Every box we ship, 200 a year, must state its mains ratings, fuse values and safety marks beside the mains inlet, and stay readable for the life of the product.

The text and marks take up 64 × 62 mm. They go on a flat, powder-coated steel wall. Measured along the wall from the middle of the box, and up from the bench, the free area runs from −140 to −36 mm and from 54 to 125 mm high. Above 125 the wall curves away. The wall is wiped with 70% ethanol, often along the same stroke, and the room is at 10 to 40 °C.

Wiping with ethanol rules out paper, so the label is self-adhesive polyester film, 0.1 mm thick. At that thickness a cloth passes over the edge without catching much.

It measures 70 × 68 mm, which leaves 3 mm round the print. The free area is 71 mm high, so the label fits on the flat with 3 mm to spare and no edge runs onto the curve, where it would lift. The corners have a 1 mm radius, because a sharp corner is where wiping starts to peel a label.

A plain outline like this is cut from sheet. How well the print stands up to ethanol has still to be tested.

The part in CadQuery (millimetres):

```python
"""Rating label. Origin: the middle of its back.
RATING gives that point's place on the wall, along from the middle of the box and up from the bench, and then the label's size."""

import cadquery as cq

FILM = 0.1
RATING = ((-94, 90.5), (70, 68))

size = RATING[1]

label = (
    cq.Workplane("XY")
    .rect(*size)
    .extrude(FILM)
    .edges("|Z")
    .fillet(1)
)

result = label
```
